Seal a fan unit's frame against a painted cabinet door, round a 125 mm square cutout, to IP54 and from -10 to +55 °C. The seal sits in an endless groove in the frame's back: 126 mm square inside with 3 mm corners, 4 mm wide, 2.5 mm deep, its bottom corners rounded by 1 mm.

The groove's walls can touch the door, but the unit's catches may leave them up to 0.5 mm off it. Keep the seal squeezed by 30 to 50% in both cases. It must stay in its groove while the unit is handled and fitted. We build 50,000 units a year, one seal in each.

The seal ends up 2.5 to 3 mm high. For at least 30% squeeze at 3 mm it must start at 4.3 mm or more; for at most 50% at 2.5 mm, at 5 mm or less. I choose 4.5 mm, which gives 44% and 33%.

It is a soft two-part polyurethane foam, poured into the groove, where it rises and cures. It bonds to the frame and has no joint to leak, which a strip cut to length would have. The bead fills the groove's 4 mm width and rounded bottom, and stands 2 mm proud. Its crown is rounded by 1.9 mm, nearly half the width, as a free-rising bead forms it.

The model, in CadQuery:

```python
"""Gasket. An endless bead, as it stands before the wall squeezes it: it fills its groove, and its crown rises half its width."""

import cadquery as cq

SHOULDER = 126
SHOULDER_R = 3
GROOVE_Z = 2.5
GROOVE_R = 1
GASKET_W, GASKET_R, GASKET_PROUD = 4, 1.9, 2

height = GROOVE_Z + GASKET_PROUD

opening = (
    cq.Workplane("XY")
    .rect(SHOULDER, SHOULDER)
    .extrude(height)
    .edges("|Z")
    .fillet(SHOULDER_R)
)

gasket = (
    cq.Workplane("XY")
    .rect(SHOULDER + 2 * GASKET_W, SHOULDER + 2 * GASKET_W)
    .extrude(height)
    .edges("|Z")
    .fillet(SHOULDER_R + GASKET_W)
    .cut(opening)
    .faces(">Z")
    .edges()
    .fillet(GASKET_R)
    .faces("<Z")
    .edges()
    .fillet(GROOVE_R)
)

result = gasket
```
